Two welding stations stand side by side on a steel deck, and spatter from one must not reach the work on the other. Design the wall between them. Measure from the cabinet's front face, the deck's top and the middle plane between the stations.

The deck is free from 32 to 675 mm back, and about 50 mm to each side. It has three M6 threads, 21 mm right of the middle plane, at 120, 330 and 540 mm. The spindle axes lie 260 mm back and 180 mm up. With the torch raised, the gear that crosses overhead comes down to 285 mm.

A 0.6 kg hand pendant is stowed on the wall's left side by two 22 mm pot magnets of 50 N each, 90 mm back and 110 and 210 mm up. Operators reach past the top edge all day. We build 12 a year.

Steel sheet is the natural choice here: it stands up to spatter and the pendant's magnets hold on it. I use DC01 at 3 mm, so that a wall fixed only along its foot stays steady when the pendant is pulled off.

It is 250 mm high. That is 70 above the spindle axes, and leaves about 35 under the gear that crosses overhead. It runs from 34 to 590 mm back, well past both sides of the seams.

One fold makes the foot, 36 mm wide and turned to the right, with three 6.6 mm holes over the deck's threads. The left face stays clear for the pendant. The two upper corners are cut off at 15 mm, because hands pass there. The laser leaves square edges that can cut a hand, so the top, the ends and these corners are rounded to 0.5 mm along both their edges before the sheet is folded. The blank is cut by laser, rounded at these edges, folded once and powder coated in a matt dark colour that doesn't throw the arc's glare back.

CAD program (CadQuery, mm):

```python
"""Divider. The spatter wall between the stations, low enough for the raised torch to pass.

X runs back from the cabinet's front face, Y up from the deck's top, and Z to the right from the wall's left face,
which lies 1.5 mm left of the middle plane.
"""

import cadquery as cq

CLEAR = {3: 3.4, 4: 4.5, 5: 5.5, 6: 6.6, 8: 9, 10: 11}
DECK_INSET = 32
DIVIDER, DIVIDER_HIGH, DIVIDER_BACK, DIVIDER_SCREW_X, DIVIDER_SCREWS = 3, 250, 590, 21, (120, 330, 540)

front, t, corner, rounding = DECK_INSET + 2, DIVIDER, 15, 0.5
height = 36

# Wall and flange in one section, bent at an inside radius of one thickness
sheet = (
    cq.Workplane("YZ", origin=(front, 0, 0))
    .moveTo(DIVIDER_HIGH, 0)
    .lineTo(2 * t, 0)
    .tangentArcPoint((0, 2 * t), relative=False)
    .lineTo(0, height)
    .lineTo(t, height)
    .lineTo(t, 2 * t)
    .tangentArcPoint((2 * t, t), relative=False)
    .lineTo(DIVIDER_HIGH, t)
    .close()
    .extrude(DIVIDER_BACK - front)
    .edges("|Z and >Y")
    .chamfer(corner)
)

sheet = (
    sheet.copyWorkplane(cq.Workplane("XZ"))
    .pushPoints([(x, DIVIDER_SCREW_X + t / 2) for x in DIVIDER_SCREWS])
    .hole(CLEAR[6], t)
)

# Both edges of the top, the two corners and the two ends, where hands pass
sheet = sheet.edges("not |Z").sort(lambda e: e.Center().y)[-10:].fillet(rounding)

result = sheet
```
